This sprung hook holds a circuit breaker on a 35 mm rail, three along each edge. Datum: the rail lips' front plane (x 0, forward positive) and the middle of the case's recess (y 0).

- Lip: 1 mm thick, edge at y 17.3 to 17.7. It must push the hook aside when the breaker is pressed on.
- Case: cavity x -4.3 to 0.2, above y 30.5 only from x -1.35, 12.4 mm wide, up to y 43.8. Off the rail, the part rests on a ledge at y 19, x -0.45 to 0.
- Spring: bore 2.0 mm, axis x -2.75, pressing down at y 21.5 with 2.5 N.
- Release: two wedges, 2.8 to 5.8 mm either side of the middle, move rearward and lift from x -0.2, y 39.1. They peak at 2.4 mm and hold 2.2.
- Pull off the rail: 0.3 Nm on the handle / 13.7 mm = 22 N, up to 81 mm from the far lip; 22 x 81 / 35 / 3 = 17 N a hook.
- No grease; 3,000,000 a year.

**Material.** The catch slides on the lip, the case and the release wedges without grease, so it is moulded in acetal.

**Hook.** Its holding face slopes at 14 degrees, from 1.3 to 0.8 mm behind the lip's front plane. The spring wedges it against a 1 mm lip without play, with 1.2 mm of hook behind the edge. At a friction of 0.15 it should hold 2.5 / tan(14° - 8.5°) = 26 N against the 17 N asked; this is to be tested. The outer face is a ramp of about 45 degrees, by which the lip pushes the hook aside.

**Release.** A lift of 2.2 mm brings the tip from y 15.8 to 18.0, past the lip's edge at 17.7 at most.

**Body.** The block behind the hook reaches to 0.05 mm from the rear wall, which takes the pull. It is cored on both sides to avoid a thick lump. A pip of 1.8 mm centres the spring. Above, a 1.25 mm stem narrows to a 5 mm neck between the wedges, and an 11.2 mm head rides on both, so the catch rises straight.

CAD program (CadQuery, mm):

```python
"""Rail catch."""

import cadquery as cq

BACK = -5.5
RECESS = 17.7
RIB = 1.2
DRAFT = 0.5
PLAY = 0.15
SEAT_PLAY = 0.05
WEDGE_Z = 2.8
CATCH_W = 12
CATCH_TIP = 15.8
CATCH_REST = 19
CATCH_TOP = 41.1
CATCH_T = 1.25
CATCH_NECK, CATCH_HEAD_W, CATCH_TOOTH, LIP_SLOT = 35.3, 11.2, (-0.2, 39.1), (1.3, 0.8)
CATCH_BACK, CATCH_SPRING_AT = BACK + RIB + SEAT_PLAY, (-2.75, 21.5)

x, y = CATCH_SPRING_AT

# the foot, with its lip and the seat of the spring
foot = (
    cq.Workplane("XY")
    .polyline([
        (-LIP_SLOT[0], CATCH_TIP),
        (-LIP_SLOT[1], CATCH_TIP + 2),
        (-LIP_SLOT[1], y),
        (CATCH_BACK, y),
        (CATCH_BACK, RECESS + 0.5),
        (-LIP_SLOT[0] - 0.5, CATCH_TIP),
    ])
    .close()
    .extrude(CATCH_W / 2, taper=DRAFT)
)

# the arm
arm = (
    cq.Workplane("XY")
    .moveTo(-CATCH_T, CATCH_REST)
    .rect(CATCH_T, CATCH_NECK - CATCH_REST, centered=False)
    .extrude(CATCH_W / 2, taper=DRAFT)
)

# coring
coring = (
    cq.Workplane("XY", origin=(0, 0, CATCH_W / 2))
    .moveTo(CATCH_BACK + RIB, RECESS + 0.5)
    .rect(-LIP_SLOT[1] - 2 * RIB - CATCH_BACK, y - RIB - RECESS - 0.5, centered=False)
    .extrude(RIB / 2 - CATCH_W / 2, taper=DRAFT)
)

neck = (
    cq.Workplane("XY")
    .moveTo(-CATCH_T, CATCH_NECK - 1)
    .rect(CATCH_T, CATCH_TOP - CATCH_NECK + 1, centered=False)
    .extrude(WEDGE_Z - 2 * PLAY, taper=DRAFT)
)

# the head, whose tooth rides on the slide's wedges
head = (
    cq.Workplane("XY")
    .polyline([
        CATCH_TOOTH,
        (0, CATCH_TOOTH[1] + 0.2),
        (0, CATCH_TOP),
        (-CATCH_T, CATCH_TOP),
        (-CATCH_T, CATCH_TOOTH[1] + 0.55),
    ])
    .close()
    .extrude(CATCH_HEAD_W / 2, taper=DRAFT)
)

half = foot.union(arm).cut(coring).union(neck).union(head)
spring_pin = cq.Workplane("XZ", origin=(x, y, 0)).circle(0.9).extrude(1.5, both=True)

result = half.union(half.mirror("XY")).union(spring_pin)
```
